A drone's left wing stub ends in this piece. A removable rotor arm slides against it, and the outer wing's two spars pass through the arm into it.

Datum: the main spar's axis at the arm's middle plane. x runs inboard, y toward the belly, z forward.

- The arm's face lies at x = 8.
- Main spar 8 mm, in a bonded 10 mm sleeve of 8.2 mm bore. Rear spar 6 mm, in an 8 mm sleeve of 6.4 mm bore, at y = 1, z = −47. Both sleeves end at x = 10.
- Two electrical sockets, 5.4 × 12.4 × 10 mm, at y = 1.1, z = −16.5 and −31.5. They are pushed inboard at each fitting.
- The wing's latch lies on this piece at y = 4.1, with an M3 screw at x = −7.5, z = 41, into a 4 mm insert.
- Room in the stub, which is foam: y from −10 to 10, shrinking to −5.5 at z = −58, and to −5 and 7 at z = 46.
- A hard landing loads each spar with 110 N along y.
- −15 to 40 °C; 3,000 a year.

The piece must turn 110 N at each spar into bonded sleeves and keep its shape through many fittings. I injection-mould it in glass-filled nylon, which is stiff and holds a melted-in insert.

It is a shallow box, 73 × 17 mm and 13 mm deep, with a 1.8 mm face plate and 1.2 mm walls. A tube stands round each sleeve, tied to the walls by webs about 8 mm wide. Inside corners of the box's pocket are rounded by 0.6 mm.

Solid webs would be up to 4 mm thick beside 1.2 mm walls, so they would sink or form voids, and might pull the sleeves' bores out of round. The box's outside therefore has a groove at each end of each web, 6 mm wide, from the open side to the face plate. It leaves 1.25 to 1.5 mm of nylon beside the sleeve's bore. The webs' thickest spot is about 2.5 mm, or 3 mm where they join the face plate.

The spars arrive blind through the arm, so the face has 15° funnels, 9.2 mm wide for the main spar. The rear funnel is 0.5 mm longer along z and the rear sleeve has more play, so an error of up to 0.3 mm in spar distance doesn't jam the joint.

Each electrical socket sits in a 10 mm deep pocket. A 1.2 mm shoulder behind it takes the push of the plug, so the adhesive doesn't have to.

A tongue 4 mm thick and 10 mm wide reaches past the arm to the latch. Filled through the 1.2 mm walls it would form voids, so the mould's gate must sit on the tongue, at the outside of its turn. Its insert hole lies across the mould's opening and takes one slide. Glass-filled nylon cracks first at sharp corners, so those where the tongue leaves the box and turns past the arm have a radius of 0.6 mm. The stub's foam gives way to these rounds by less than 0.1 mm.

The model, in FreeCAD:

```python
"""Left arm socket. x counts from the arm's middle plane; the main spar's axis, the brief's datum, lies at y = 2.9, z = 223 here."""

import math

import FreeCAD as App
import Part
from FreeCAD import Vector

BACK, BELLY = -1, 1
CORE_X, CORE_Z0, CORE_Z1 = 8, 165, 238  # x of the arm's face; z of this box's two ends
MAIN_SPAR, REAR_SPAR = (2.9, 223), (3.9, 176)  # y, z
MAIN_SPAR_D, REAR_SPAR_D, TUBE_WALL = 8, 6, 1
SPARS = [(MAIN_SPAR, MAIN_SPAR_D), (REAR_SPAR, REAR_SPAR_D)]
REAR_FLOAT = 0.5
RIB_FACE, RIB_DEPTH, RIB_PLATE, RIB_WALL = CORE_X + 0.2, 13, 1.8, 1.2  # this box: its face, depth, face plate and walls
RIB_FILLET = RIB_WALL / 2  # in all inside corners of the box's pocket and grooves, and of the tongue
WEB_GROOVE_W = 6  # grooves in the box's outside, which core the webs
RIB_OUTLINE = [(-1.2, CORE_Z0), (11.6, CORE_Z0), (11.6, CORE_Z1), (-5.3, CORE_Z1), (-5.3, 205)]  # y, z
PLUG_Y = 4
PLUG_Z = {BACK: 206.5, BELLY: 191.5}
PLUG_W = 12.4
PLUG_T = 5.4
JACK_L = 10
JACK_SHOULDER = 1.2
PLUG_LIP = 0.55
THUMB_X = 7.5
THUMB_Z = 264
INSERT_HOLE = 4
TONGUE_Y = (3, 7)
TONGUE_W = 10
TONGUE_ARM = 6.5


def at_x(x):
    """Sketch plane across the span: y and z as drawn, extruding toward +x."""
    return App.Placement(Vector(x, 0, 0), App.Rotation(Vector(1, 1, 1), 120))


def panel(u0, u1, v0, v1):
    return [(u0, v0), (u1, v0), (u1, v1), (u0, v1)]


def outline(points, radius=0, grow=0.0):
    """Wire round anticlockwise points, its corners rounded first and the whole then offset by grow."""
    radius = radius + grow if radius else 0
    corners = []
    for before, point, after in zip(points[-1:] + points[:-1], points, points[1:] + points[:1]):
        a, p, b = Vector(*before, 0), Vector(*point, 0), Vector(*after, 0)
        to, on = (p - a).normalize(), (b - p).normalize()
        out = Vector(to.y + on.y, -to.x - on.x, 0)
        mitre = out * (1 / (1 + to.dot(on)))
        tip = p + mitre * grow
        tangent = radius * to.cross(on).z / (1 + to.dot(on))
        middle = tip - mitre * radius + out.normalize() * radius
        corners.append((tip - to * tangent, middle, tip + on * tangent))
    edges = []
    for (start, middle, end), following in zip(corners, corners[1:] + corners[:1]):
        if radius:
            edges.append(Part.Arc(start, middle, end).toShape())
        if (following[0] - end).Length > 1e-6:
            edges.append(Part.LineSegment(end, following[0]).toShape())
    return Part.Wire(edges)


def along_x(points, x0, x1, draft=0, radius=0, grow=0.0):
    """The outline drawn out from x0 to x1, narrowing by the draft."""
    near = outline(points, radius, grow)
    far = outline(points, radius, grow - abs(x1 - x0) * math.tan(math.radians(draft)))
    far.translate(Vector(0, 0, x1 - x0))
    return Part.makeLoft([near, far], True, True).transformed(at_x(x0).toMatrix())


def disc_along_x(d, place, x0, x1, draft):
    """A disc drawn out from x0 to x1, narrowing by the draft."""
    length = abs(x1 - x0)
    cone = Part.makeCone(d / 2, d / 2 - length * math.tan(math.radians(draft)), length, Vector(*place, 0), Vector(0, 0, x1 - x0))
    return cone.transformed(at_x(x0).toMatrix())


def plug_windows(x1, grow, draft=0):
    return [along_x(panel(PLUG_Y - PLUG_T / 2, PLUG_Y + PLUG_T / 2, z - PLUG_W / 2, z + PLUG_W / 2), RIB_FACE, x1, draft, 1, grow)
            for z in PLUG_Z.values()]


def spar_ways(play, x0, x1, draft):
    """A round hole for the main spar, and a slot for the rear one."""
    y, z = REAR_SPAR
    r = (REAR_SPAR_D + play) / 2
    half = r + REAR_FLOAT / 2
    return [disc_along_x(MAIN_SPAR_D + play, MAIN_SPAR, x0, x1, draft),
            along_x(panel(y - r, y + r, z - half, z + half), x0, x1, draft, r)]


def rounded_pocket(pocket, mouth_x):
    """The pocket with every inside corner rounded, up to its mouth."""
    return [room.makeFillet(RIB_FILLET, [edge for edge in room.Edges if edge.CenterOfMass.x < mouth_x - 0.01]) for room in pocket.Solids]


def end_rib(bores, tongue_y, reach):
    """A shallow box that closes the foam, with a tube for each spar and a strip out to the thumb screw"""
    back, floor, web = RIB_FACE + RIB_DEPTH, RIB_FACE + RIB_PLATE, 4.2
    rib = along_x(RIB_OUTLINE, RIB_FACE, back, 0.7, 2)
    strip = along_x(panel(*tongue_y, CORE_Z1 - 1, THUMB_Z + TONGUE_W / 2), RIB_FACE, RIB_FACE + TONGUE_ARM, 0.6)
    # its outer edges are round, so that the fillet at its root runs on round them
    strip = strip.makeFillet(RIB_FILLET, [edge for edge in strip.Edges if edge.CenterOfMass.x > RIB_FACE + TONGUE_ARM - 0.01])
    rib = rib.fuse(strip).removeSplitter()
    root = []
    for edge in rib.Edges:
        c = edge.CenterOfMass
        if RIB_FACE + 0.1 < c.x < back - 0.1 and tongue_y[0] - 0.1 < c.y < tongue_y[1] + 0.1 and abs(c.z - CORE_Z1) < 0.2:
            root.append(edge)
    rib = rib.makeFillet(RIB_FILLET, root)

    under, end = THUMB_Z - TONGUE_W / 2, reach - TONGUE_W / 2
    rib = rib.fuse(along_x(panel(*tongue_y, under - 1, THUMB_Z + TONGUE_W / 2), RIB_FACE, end, 0.6)).removeSplitter()
    turn = Part.Face(outline([(RIB_FACE, under), (end - 2, under + 0.25), (end - 2, under - 5), (RIB_FACE, under - 5)], RIB_FILLET))
    turn.Placement = App.Placement(Vector(0, tongue_y[0] - 1, 0), App.Rotation(Vector(1, 0, 0), 90))
    # leaves the inside of the turn round, and draft on the underside
    rib = rib.cut(turn.extrude(Vector(0, tongue_y[1] - tongue_y[0] + 2, 0))).removeSplitter()

    pocket = along_x(RIB_OUTLINE, back, floor, 0.7, 2, -RIB_WALL)
    for (y, z), d in bores:
        pocket = pocket.cut([disc_along_x(d + 2.8, (y, z), floor - 1, back + 1, 0.7),
                             along_x(panel(-12, 18, z - web, z + web), floor - 1, back + 1, 0.7)])
    plug_block = panel(PLUG_Y - PLUG_T / 2 - 1.5, PLUG_Y + PLUG_T / 2 + 1.5, PLUG_Z[BELLY] - PLUG_W / 2 - 1.5, PLUG_Z[BACK] + PLUG_W / 2 + 1.5)
    pocket = pocket.cut(along_x(plug_block, floor - 1, RIB_FACE + JACK_L + JACK_SHOULDER, 0.7, 2))
    rib = rib.cut(rounded_pocket(pocket, back))

    for (y, z), d in bores:
        for y0, y1 in ((-12, y - d / 2 - 1.4), (y + d / 2 + 1.4, 18)):  # each groove leaves the tube's own wall
            groove = along_x(panel(y0, y1, z - WEB_GROOVE_W / 2, z + WEB_GROOVE_W / 2), back, floor, 0.7)
            rib = rib.cut(rounded_pocket(groove, back))
    for place, d in bores:
        rib = rib.cut(disc_along_x(d + 0.3, place, back, floor, 0.55))  # each sleeve is bonded into its bore, up to the face plate
    return rib.removeSplitter()


def make_left_socket():
    socket = end_rib([(place, d + 2 * TUBE_WALL) for place, d in SPARS], TONGUE_Y, -THUMB_X)
    socket = socket.cut(spar_ways(1.2, RIB_FACE, RIB_FACE + RIB_PLATE, 15))  # each spar enters its sleeve through a funnel
    socket = socket.cut(plug_windows(RIB_FACE + JACK_L, 0.14, 0.55))
    socket = socket.cut(plug_windows(RIB_FACE + RIB_DEPTH, -PLUG_LIP))
    socket = socket.cut(Part.makeCylinder(INSERT_HOLE / 2, TONGUE_Y[1] - TONGUE_Y[0], Vector(-THUMB_X, TONGUE_Y[0], THUMB_Z), Vector(0, 1, 0)))
    return socket.removeSplitter()


result = make_left_socket()
Part.show(result)
```
